Joins the top of a drone's landing leg to the underside of its body plate.

- Datum: the point where the leg's axis meets the plate. The leg leans 21.5° from upright.
- Plate: 3 mm thick, with four M4 × 10 screws from above on an 18 mm square round the datum, two sides parallel to the lean.
- Leg: 20 mm tube, ending 18 mm down its axis from the datum. An M4 bolt crosses it 40 mm down, square to the plane of the lean.
- Landing load: 290 N upward, with up to 16 N m of bending in the plane of the lean.
- A leg must be replaceable with hand tools.
- One design has to serve left, right, front and rear: 1,200 a year in all.
- Gets wet with pesticide.

Most of this is round about the leg's axis, so it is turned from 6061-T6 bar. Only the top face is milled, at 21.5°, and the four M4 holes are tapped square to that face. The shape is symmetrical about the plane of the lean, so one part fits all four corners.

A 40 mm head gives the screws room and the joint a wide foot. With 16 N m levering about its edge, the far two screws see roughly 270 N each. Below the head the body narrows to 27 mm to save weight.

The bore is 20.2 mm and holds 34 mm of leg, up to a stop 18 mm down. The narrow part's section carries the 16 N m at 12 MPa. One cross bolt through a 4.2 mm hole keeps the leg in and lets it be changed. A 12 mm hole runs on through the head. Anodising is for the chemicals.

The model, in CadQuery:

```python
"""Leg socket."""

import cadquery as cq

M4_SNUG = 4.2
LEAD_IN = 0.5
SPLAY = 21.5
TEE_BORE = 20.2
SOCKET_D, SOCKET_L, SOCKET_NECK_D, SOCKET_SEAT, SOCKET_BOLT, SOCKET_SCREW, SOCKET_WAY = 40, 52, 27, 18, 40, 9, 12
SOCKET_BODY_L, SOCKET_TAP = 20, 8.5


def about_z(points):
    """A piece that is turned about z, from its half section [(diameter, z), ...]."""
    return cq.Workplane("XZ").polyline([(d / 2, z) for d, z in points]).close().revolve(360, (0, 0, 0), (0, 1, 0))


SOCKET_OUTSIDE = [(SOCKET_D, 9), (SOCKET_D, 1 - SOCKET_BODY_L), (SOCKET_D - 2, -SOCKET_BODY_L), (SOCKET_NECK_D, -SOCKET_BODY_L), (SOCKET_NECK_D, 1 - SOCKET_L), (SOCKET_NECK_D - 2, -SOCKET_L)]
SOCKET_INSIDE = [(TEE_BORE + 2 * LEAD_IN, -SOCKET_L), (TEE_BORE, LEAD_IN - SOCKET_L), (TEE_BORE, -SOCKET_SEAT), (SOCKET_WAY, -SOCKET_SEAT), (SOCKET_WAY, 9)]
SOCKET_FACE = cq.Plane(cq.Location((0, 0, 0), (0, 1, 0), SPLAY))  # lies on the bottom plate
SOCKET_DRILL = SOCKET_TAP + 2.5

above = cq.Workplane(SOCKET_FACE).rect(3 * SOCKET_D, 3 * SOCKET_D).extrude(SOCKET_D)
bolt = cq.Workplane("XZ").center(0, -SOCKET_BOLT).circle(M4_SNUG / 2).extrude(20, both=True)

socket = (
    about_z(SOCKET_OUTSIDE + SOCKET_INSIDE)
    .cut(above)
    .copyWorkplane(cq.Workplane(SOCKET_FACE))
    .rarray(2 * SOCKET_SCREW, 2 * SOCKET_SCREW, 2, 2)
    .hole(4, SOCKET_TAP)  # M4
    .copyWorkplane(cq.Workplane(SOCKET_FACE))
    .rarray(2 * SOCKET_SCREW, 2 * SOCKET_SCREW, 2, 2)
    .hole(3.3, SOCKET_DRILL)
    .cut(bolt)
)

result = socket
```
